Design the floor of a small rover's electronics box, 30 a year. It keeps out mud and splashes and carries the electronics. Datum: box centre, x across, y to the rear.

- Ends at y = ±145. Side flanges, 2 mm thick, end at x = ±90; outer faces flush.
- Over |y| < 125, a rubber seal needs 3.2 mm between your edge and each flange.
- M5 screws into rails at (±80, ±135).
- M4 screws into pillars at (±74, ±72), each pressing down with up to 25 N.
- Closed-end clinch standoffs, 4.2 mm shank: (-63, 0, 63; -79), (-63, -12, 63; -19), (±22; 24.5 and 81.5), (20.5 and 78.5; -6.5 and 16.5).
- A radio giving off 4 W, held by M2.5 screws at x = -78.5 and -8.5, y = -7 and 17.

The floor has to be flat, closed and flush with 2 mm flanges, so it is one 2 mm sheet of 5052-H32. It is laser-cut and powder-coated against mud. There are no folds: the rails hold its ends, and two glued angles stiffen it between them.

The sheet is 179 x 290 mm, which leaves 0.5 mm to each flange at the ends. Over the middle 250 mm its edges step back to x = ±86.8 to make the seal's 3.2 mm.

The pillars load it as a strip between rails 270 mm apart: 50 N x 63 mm = 3150 N mm. Across the weakest row of holes that gives the bare sheet about 30 MPa, far below yield, but a sag of about 3 mm. That is too much: the long edges drop past the 2 mm flanges, and the seal then lets mud in. So two aluminium angles, 15 x 15 x 2 mm and 240 mm long, are glued lengthwise under the sheet between x = 45 and 60 on each side, on strips masked from the coat, once the standoffs beside them are pressed in. Together they are some 20 times as stiff as the sheet, and cut the sag to about 0.2 mm. Inside, the radio lies in their way; underneath, they hang 15 mm into the ground clearance.

The standoff holes are 4.2 mm, reamed and masked from the coat so that the clinch grips metal. Closed standoffs fill them, so they need no sealing. The radio lies flat on the sheet, which spreads its heat.

The model, in CadQuery:

```python
"""Belly. Its sheet's underside lies on z = 0, 22 mm below the box's centre."""

import cadquery as cq

SIDES = (-1, 1)  # the rover's right and left; its nose points to -y
CORNERS = [(sx, sy) for sx in SIDES for sy in SIDES]
CLEAR = {2: 2.4, 2.5: 2.9, 3: 3.4, 4: 4.5, 5: 5.5}
PROFILE_W = 20
SHEET = 2
BOX_W = 220
BOX_L = 290
FLANGE = 20
SEAM = 0.5
SEAM_X = BOX_W / 2 - FLANGE
RAIL_Y = (BOX_L - PROFILE_W) / 2
DECK_SCREW_X = 80
PILLAR_X = 74
PILLAR_Y = 72
SEAL_L = BOX_L - 2 * PROFILE_W
SEAL_GAP = 3.2
STANDOFF_D = 4.2
BOARD_Y = -49
BOARD_SCREWS = [(-63, -30), (0, -30), (63, -30), (-63, 30), (-12, 30), (63, 30)]
BATTERY_Y = 53
CLAMP_SCREW_X = 22
CLAMP_SCREW_Y = 28.5
ROW_Y = 5
RADIO_X = -43.5
RADIO_SCREWS = (24, 70)
COMPUTER_X = 49.5
COMPUTER_SCREWS = (23, 58)
ANGLE_W = 15
ANGLE_T = 2
ANGLE_L = 240
ANGLE_X = 60  # the angles' outer faces, clear of the standoffs at x = 63


def grid(width, length, at=(0, 0)):
    return [(at[0] + sx * width / 2, at[1] + sy * length / 2) for sx, sy in CORNERS]


DECK_SCREWS, PILLARS = grid(2 * DECK_SCREW_X, 2 * RAIL_Y), grid(2 * PILLAR_X, 2 * PILLAR_Y)
CLAMP_SCREWS = grid(2 * CLAMP_SCREW_X, 2 * CLAMP_SCREW_Y, (0, BATTERY_Y))
BOARD_POSTS = [(x, y + BOARD_Y) for x, y in BOARD_SCREWS]
RADIO_FIXINGS, COMPUTER_POSTS = grid(*RADIO_SCREWS[::-1], (RADIO_X, ROW_Y)), grid(*COMPUTER_SCREWS[::-1], (COMPUTER_X, ROW_Y))
holes = [(STANDOFF_D, BOARD_POSTS + CLAMP_SCREWS + COMPUTER_POSTS), (CLEAR[2.5], RADIO_FIXINGS)]

part = (
    cq.Workplane("XY")
    .rect(2 * (SEAM_X - SEAM), BOX_L)
    .extrude(SHEET)
    .rarray(2 * SEAM_X, 1, 2, 1)
    .rect(2 * SEAL_GAP, SEAL_L)
    .cutThruAll()
)
for d, places in [(CLEAR[5], DECK_SCREWS), (CLEAR[4], PILLARS), *holes]:
    part = part.pushPoints(places).circle(d / 2).cutThruAll()

# Two angles, glued on underneath and drawn in one piece with the sheet
part = (
    part.rarray(2 * ANGLE_X - ANGLE_W, 1, 2, 1)
    .rect(ANGLE_W, ANGLE_L)
    .extrude(-ANGLE_T)
    .rarray(2 * ANGLE_X - ANGLE_T, 1, 2, 1)
    .rect(ANGLE_T, ANGLE_L)
    .extrude(-ANGLE_W)
)

result = part
```
